- Coloured cover on the shoulder of a toy robot whose trunk splits into a front and a back half and must open for repair.
- Coordinates: out from the robot's middle, height above the floor, depth from the seam.
- Shoulder surface, out: height range, depth to front and to back alike. 72: 246 to 324.5, 36.5. 80: 247 to 328, 36.5. 90: 252 to 327.5, 34.5. 98: 262 to 323, 30.5. 104: 275 to 317.5, 23. Sections are slightly full ellipses; the exact surface is supplied.
- Trunk screws are driven from behind, in 6 mm wells at 68 out, 309 high.
- The arm's opening rises to about 295 high, 105 out.
- The back half alone has a dent into which the arm swings: it starts 90 out, where it reaches 292.5 high, and rises to 297.5 at 98 out.
- A 2.8 mm hole at 85 out, 308 high, is available in each half.
- The same piece should serve the left front and the right back: 200,000 a year.

One cap over the whole shoulder would glue the trunk's halves together. This one stops 0.05 mm short of the seam and is cemented to one half only. Because the shoulder is as deep behind as in front, the piece turned half round fits the opposite shoulder's back, which saves a tool.

It is a 1.4 mm ABS skin with a 0.1 mm cement gap. The inner edge runs about 74 mm out, so in the rear position the screw well stays open. The lower edge, near 294 mm, and the slanting outer edge keep it off the arm's opening and, in the rear position, about 1.5 mm off the dent.

A single 2.6 mm peg, reaching 3 mm below the surface, places the cap; the curved surface stops it from turning. Peg and skin draw in one direction, so the mould has no slides.

The model, in CadQuery:

```python
"""Left shoulder cap."""

import math
import cadquery as cq

GLUE_GAP = 0.1
SKIN_DRAFT = 1.5


def centred(rows):
    return [(s, -half, half, *rest) for s, half, *rest in rows]


TORSO = centred([(205, 18, 12, 14, 2.3), (208, 28, 19, 22, 2.4), (213, 32.5, 23.5, 26.5, 2.5), (219, 34, 24.5, 27.5, 2.5), (226, 40, 27, 29, 2.5), (235, 46, 29.5, 30.5, 2.6), (245, 50.5, 32, 32.5, 2.8),
                 (257, 53, 33, 34, 3), (272, 53, 33, 35, 3), (282, 52, 32.5, 32.5, 3), (291, 48, 30, 28, 3), (299, 42.5, 25, 23, 2.9), (305, 39, 20, 17.5, 2.7), (312, 34, 11, 10, 2.4), (317, 20, 2, 2, 2.2)])
DELTOID = [(26, 276, 286, 5, 5, 2), (35, 265, 295, 17, 18, 2), (43, 258, 303.5, 25, 26, 2.1), (51, 255, 311, 29, 30, 2.2), (60, 253, 314.5, 30, 31, 2.2), (68, 260, 309, 24, 24, 2.2), (74, 276, 292, 8, 8, 2)]
SHOULDER = [(54, 274, 294, 10, 10, 2), (57, 261, 307, 23, 23, 2.1), (61, 252, 316, 31.5, 31.5, 2.2), (66, 247.5, 321.5, 35.5, 35.5, 2.3), (72, 246, 324.5, 36.5, 36.5, 2.3), (80, 247, 328, 36.5, 36.5, 2.3),
            (90, 252, 327.5, 34.5, 34.5, 2.3), (98, 262, 323, 30.5, 30.5, 2.3), (104, 275, 317.5, 23, 23, 2.2), (108, 288, 311, 12.5, 12.5, 2), (109.5, 297, 305, 4, 4, 2)]
BLENDS, SECTION_STEPS = (12, 24), 22  # trunk into deltoid, and both into the shoulder: the higher, the tighter the valley
NECK_DISH = (299.5, 34.3, 10.3, 2.6)  # floor; the half width round which it rises to the collar, and by how much; the softness of its edge
ARMHOLE_AT, ARMHOLE_DROP, ARMHOLE_DOME, ARMHOLE_SOFT = (96.5, 273.5), 27, 130, 1.6
TORSO_SECTIONS = [(0, 0), (10, 3), (18, 7), (24, 9), (28.5, 9), (33, 9), (37, 9.5), (41, 10), (45.5, 10), (50, 10), (54, 7), (58, 2), (62, -2), (68, -6), (76, -13), (83, -20), (89, -25), (93.5, -27),
                  (96, -27), (97.6, -27), (98.4, -27)]
SHOULDER_Z = 278
CAP, CAP_PEG = [(70, 338), (73.5, 314, 30), (74.5, 294, 9), (92, 293.5, 10), (102.5, 316), (111, 338)], (85, 308)
PEG_D = 2.6
FRONT = cq.Plane.named("XZ")


def slope(degrees):
    return math.tan(math.radians(degrees))


def polar(r, degrees, u=0.0, v=0.0):
    return u + r * math.cos(math.radians(degrees)), v + r * math.sin(math.radians(degrees))


def bisect(items, x):
    """How many of the rising items are not above x."""
    low, high = 0, len(items)
    while low < high:
        middle = (low + high) // 2
        low, high = (low, middle) if x < items[middle] else (middle + 1, high)
    return low


def corners(points):
    """Each corner of an outline, the ways into and out of it, how far it bends, and its radius."""
    at = [cq.Vector(p[0], p[1]) for p in points]
    ways = [(b - a).normalized() for a, b in zip(at, at[1:] + at[:1])]
    return [(at[k], ways[k - 1], ways[k], math.atan2(ways[k - 1].cross(ways[k]).z, ways[k - 1].dot(ways[k])), (*p, 0)[2]) for k, p in enumerate(points)]


def grown(points, by):
    """The outline moved outward all round."""
    turn, out = math.copysign(1, sum(c[3] for c in corners(points))), []
    for at, come, go, bend, r in corners(points):
        along = come + go
        at = at + cq.Vector(along.y, -along.x).normalized() * (turn * by / math.cos(bend / 2))
        out.append((at.x, at.y, r and max(r + by * math.copysign(1, bend * turn), 0.15)))
    return out


def outline(points, height=0.0):
    """A closed wire through corners (u, v, radius), the first of them sharp, at a height over the seam."""
    path = cq.Workplane(FRONT).workplane(offset=height).moveTo(*points[0][:2])
    for at, come, go, bend, r in corners(points)[1:]:
        reach = r * math.tan(abs(bend) / 2)
        start, end = at - come * reach, at + go * reach
        path = path.lineTo(start.x, start.y)
        if r:
            middle = at + (go - come).normalized() * (r / math.cos(bend / 2) - r)
            path = path.threePointArc((middle.x, middle.y), (end.x, end.y))
    return path.close().val()


def slab(points, root, tip, draft=1.0):
    """An outline raised from height root to tip; it narrows by the draft on the way."""
    top = grown(points, -abs(tip - root) * slope(draft))
    return cq.Workplane(obj=cq.Solid.makeLoft([outline(points, root), outline(top, tip)], True))


def post(at, d, tip, root, draft=0.6):
    """A peg of diameter d at its tip, which widens toward its root."""
    length = root - tip
    return cq.Workplane(obj=cq.Solid.makeCone(d / 2, d / 2 + length * slope(draft), length, FRONT.toWorldCoords((*at, tip)), FRONT.zDir))


def depth(skin, at):
    """How far from the seam a half body's skin lies."""
    line = cq.Edge.makeLine(FRONT.toWorldCoords((*at, 1)), FRONT.toWorldCoords((*at, 100)))
    return max(-v.Y for v in line.intersect(skin.val()).Vertices())


def even(rows, count):
    """Rows at even steps, on curves that pass through the given ones and never overshoot them."""
    steps = [math.hypot(b[0] - a[0], max(abs(v - u) for u, v in zip(a[1:4], b[1:4]))) for a, b in zip(rows, rows[1:])]
    rates = [[(v - u) / h for u, v in zip(a, b)] for a, b, h in zip(rows, rows[1:], steps)]
    slopes = [rates[0], *([2 * p * q / (p + q) if p * q > 0 else 0 for p, q in zip(a, b)] for a, b in zip(rates, rates[1:])), rates[-1]]
    out = []
    for i in range(count):
        s, k = i * sum(steps) / (count - 1), 0
        while k < len(steps) - 1 and s > steps[k]:
            s, k = s - steps[k], k + 1
        t, h = s / steps[k], steps[k]
        out.append([(1 + 2 * t) * (1 - t) ** 2 * a + t * (1 - t) ** 2 * h * p + t * t * (3 - 2 * t) * b + t * t * (t - 1) * h * q
                    for a, b, p, q in zip(rows[k], rows[k + 1], slopes[k], slopes[k + 1])])
    return [out[0], *([(u + 4 * v + w) / 6 for u, v, w in zip(*three)] for three in zip(out, out[1:], out[2:])), out[-1]]


def near(items, k):
    return items[max(k - 1, 0)], items[min(k + 1, len(items) - 1)]


def set_in(grid, inset, draft=0.0):
    """Sections of points (u, v, height over the seam), set in from their skin by inset, and by a draft as they rise. The first and the last stay flat."""
    net = []
    for k, section in enumerate(grid):
        before, after = near(grid, k)
        outs = [(near(section, j)[1] - near(section, j)[0]).cross(after[j] - before[j]).normalized() for j in range(len(section))]
        points = [p - out * inset - cq.Vector(out.x, out.y) * (slope(draft) * p.z) for p, out in zip(section, outs)]
        if k in (0, len(grid) - 1):
            square = (section[1] - section[-2]).cross(cq.Vector(0, 0, 1)).normalized()
            level = sum(p.dot(square) for p in points) / len(points)
            points = [p + square * (level - p.dot(square)) for p in points]
        net.append(points)
    return net


def lofted(grid, inset=0.0):
    """The front half of a smooth body through sections that need not be parallel."""
    wires = []
    for section in set_in(grid, inset, SKIN_DRAFT):
        points = [FRONT.toWorldCoords((p.x, p.y, p.z)) for p in section]
        arch = cq.Edge.makeSpline(points, parameters=list(range(len(points))))
        wires.append(cq.Wire.assembleEdges([arch, cq.Edge.makeLine(arch.endPoint(), arch.startPoint())]))
    behind = cq.Workplane(FRONT).rect(1200, 1200).extrude(-400)
    return cq.Workplane(obj=cq.Solid.makeLoft(wires)).cut(behind)


def fullness(rows, lying=False):
    """For a lofted half body, a measure of how deep in it a point (u, v, height) lies: 1 on its skin, and more inside."""
    rows = even([(*r[:3], r[4], r[5]) for r in rows], 18)
    for _ in range(4):
        rows = [rows[0], *([u + (v - u) * t for u, v in zip(a, b)] for a, b in zip(rows, rows[1:]) for t in (0.25, 0.75)), rows[-1]]
    stations = [r[0] for r in rows]

    def full(u, v, h):
        s, a = (u, v) if lying else (v, u)
        if not stations[0] < s < stations[-1]:
            return 0.0
        k = bisect(stations, s)
        t = (s - stations[k - 1]) / (stations[k] - stations[k - 1])
        _, a0, a1, high, n = [p + (q - p) * t for p, q in zip(rows[k - 1], rows[k])]
        return (abs((2 * a - a0 - a1) / (a1 - a0)) ** n + (h / high) ** n + 1e-6) ** (-1 / n)
    return full


def section_of(inside, middle, up):
    """Points on half a section through a body, from rim to rim over the crown, and one more past each rim; they lie closer toward the rims."""
    def skin(degrees):
        (a, h), low, high = polar(1, degrees), 0, 80
        while high - low > 0.002:
            r = (low + high) / 2
            low, high = (r, high) if inside(middle[0] + up[0] * a * r, middle[1] + up[1] * a * r, h * r) else (low, r)
        return cq.Vector(middle[0] + up[0] * a * r, middle[1] + up[1] * a * r, h * r)
    fine = [skin(5 * k) for k in range(37)]
    run, points = [0], []
    for p, q in zip(fine, fine[1:]):
        run.append(run[-1] + (q - p).Length)
    for k in range(SECTION_STEPS + 1):
        at = run[-1] * (k / SECTION_STEPS - 0.055 * math.sin(2 * math.pi * k / SECTION_STEPS))
        i = min(bisect(run, at) - 1, 35)
        points.append(skin(5 * (i + (at - run[i]) / (run[i + 1] - run[i]))))
    return [cq.Vector(points[1].x, points[1].y, -points[1].z), *points, cq.Vector(points[-2].x, points[-2].y, -points[-2].z)]


def torso_sections():
    """Trunk, deltoids and shoulders run into each other; a dish is sunk under the head, and each shoulder is flattened round its arm hole."""
    trunk, deltoid, shoulder = fullness(TORSO), fullness(DELTOID, True), fullness(SHOULDER, True)
    (floor, wide, rise, soft), (out, down) = NECK_DISH, polar(1, -ARMHOLE_DROP)

    def inside(x, z, h):
        u, v = x - ARMHOLE_AT[0], z - ARMHOLE_AT[1]
        dish, flat = z - floor - rise * math.tanh((x / wide) ** 7), u * out + v * down + ((u * down - v * out) ** 2 + h * h) / (2 * ARMHOLE_DOME)
        chest, full = trunk(x, z, h) ** BLENDS[0], shoulder(x, z, h) ** BLENDS[1]
        chest = chest / (1 + chest * math.exp(dish / soft)) + deltoid(x, z, h) ** BLENDS[0]
        return chest ** (BLENDS[1] / BLENDS[0]) + full / (1 + full * math.exp(flat / ARMHOLE_SOFT)) > 1
    cuts = [cut for a, b in zip(TORSO_SECTIONS, TORSO_SECTIONS[1:]) for cut in (a, [(p + q) / 2 for p, q in zip(a, b)])]
    left = [section_of(inside, (x, SHOULDER_Z), polar(1, 90 + lean)) for x, lean in cuts]
    return [[cq.Vector(-p.x, p.y, p.z) for p in section] for section in left[:0:-1]] + left


def make_left_shoulder_cap():
    """It reaches from the front to the seam. Turned round, it is the back of the right shoulder's cap, so that the torso still opens."""
    sections = torso_sections()
    d = depth(lofted(sections), CAP_PEG)
    return (
        lofted(sections, -GLUE_GAP - 1.4)
        .intersect(slab(CAP, 0.05, 45, 0.6))
        .cut(lofted(sections, -GLUE_GAP))
        .union(post(CAP_PEG, PEG_D, d - 3, d + 1))
    )


result = make_left_shoulder_cap()
```
